A drone's cargo hook must hang in line with its load when that swings, 45 degrees fore and aft and 45 degrees across. You design the piece between the hook and the spreader above it.

The datum is the upper pin, 12 mm, which runs fore and aft through the eye of a lug. The lug is 12 thick, reaches 16 below the pin's centre and hangs from a spreader whose underside is 26 above it. The spreader hangs on four ropes and can tilt; their pins lie 32 fore and aft of its middle and 41 above the datum.

The hook hangs on a second 12 mm pin, which runs across, between two cheeks 16 apart. The cheeks reach up to 109 fore and aft of that pin, about level with it. Two spacers of 12 diameter, 34 to either side of the lower pin and 7 above it, may serve as stops.

The load is 2,940 N, outdoors. Only 30 a year are needed.

Two pins square to each other let the hook follow the load both ways. When the load swings across, the link swings with it and is only pulled. Fore and aft it can't turn on the lug, so it is bent as well. As drawn it is milled from 7075 and painted, but for the bending it must be steel.

The top is a fork with a slot of 12.3 for the 12 mm lug. The slot's floor lies 18 below the pin, 2 clear of the lug's end. The bottom is a tongue, 15.6 thick, with 0.2 to each cheek. Both are 26 wide. The fork is the weaker: its two arms, each 6.85 thick, leave 2 x 6.85 x 13.8 = 189 mm² beside the pin, so 2,940 N gives 16 MPa in a straight pull.

The bending is far harder on the fork. Fore and aft, the spreader tilts until the pull passes between its ropes' pins, which lie 32 out and 105 above the lower pin. The pull is then at most 17 degrees off the link's line, and its sideways part is 2,940 x sin 17° = 860 N. The fork bears on the lug at its own top, 13 above the upper pin, and at the lug's end, 16 below it, so the top of one arm takes 860 x 48 / 29 = 1,420 N. At the slot's floor, 31 lower, that arm is 22.5 wide: 1,420 x 31 / (22.5 x 6.85² / 6) = 250 MPa, even with no help from the other arm. 7075-T6 yields at about 500 MPa, so the fork holds a single pull with a factor of 2.

Swinging repeats that pull, though, and the slot's corners are drawn sharp, just where the arm is stretched. Even smooth 7075-T6 stands only about 250 MPa, from nothing to full and back, for long. A sharp corner at least doubles the stress, so the fork as drawn can crack and drop the load. It must be milled from 42CrMo4, quenched and tempered to 1,000 MPa tensile strength and painted, with a radius of 2 in both corners of the slot's floor, which the lug's end just clears. The radius leaves about 1.5 x 250 = 375 MPa, and this steel stands about 600 MPa for long.

The pins stand 64 apart. At 45 degrees fore and aft the hook's far corner rises by at most 79, and the spreader's underside is 64 + 26 = 90 above the lower pin, so they don't touch. At that same angle the tongue's edges meet the hook's spacers, which end the swing fore and aft.

CAD program (CadQuery, mm):

```python
"""Cross link."""

import cadquery as cq

LUG_T = 12
EYE_D = 12.2
FORK_W = 26
FORK_PLAY = 0.3
LINK_L = 64
LINK_FORK = 18
HOOK_GAP = 16
HOOK_PLAY = 0.4

LINK_R, LINK_SLOT = FORK_W / 2, LUG_T + FORK_PLAY


def make_cross_link():
    """Its two pins lie square to each other, so that the hook hangs in line with a swinging load. Fore and aft, its tongue stops on the hook's spacers."""
    half, end = (HOOK_GAP - HOOK_PLAY) / 2, -LINK_L - LINK_R
    side = [(half, end, 2), (half, -LINK_FORK - 6, 9), (LINK_R, -LINK_FORK + 3, 6), (LINK_R, LINK_R, LINK_R - 1)]
    corners = [(y, z) for y, z, _ in side] + [(-y, z) for y, z, _ in side[::-1]]
    link = cq.Workplane("YZ").polyline(corners).close().extrude(LINK_R, both=True)
    for _, z, radius in side:
        link = link.edges("|X").filter(lambda e: abs(e.Center().z - z) < 1e-3).fillet(radius)

    slot = cq.Workplane("XY", origin=(0, 0, -LINK_FORK)).box(
        LINK_SLOT, 2 * FORK_W, 2 * LINK_FORK, centered=(True, True, False)
    )
    fork_hole = cq.Workplane("YZ").circle(EYE_D / 2).extrude(LINK_R, both=True)
    tongue_hole = cq.Workplane("XZ", origin=(0, 0, -LINK_L)).circle(EYE_D / 2).extrude(LINK_R, both=True)
    return link.cut(slot).cut(fork_hole).cut(tongue_hole)


result = make_cross_link()
```
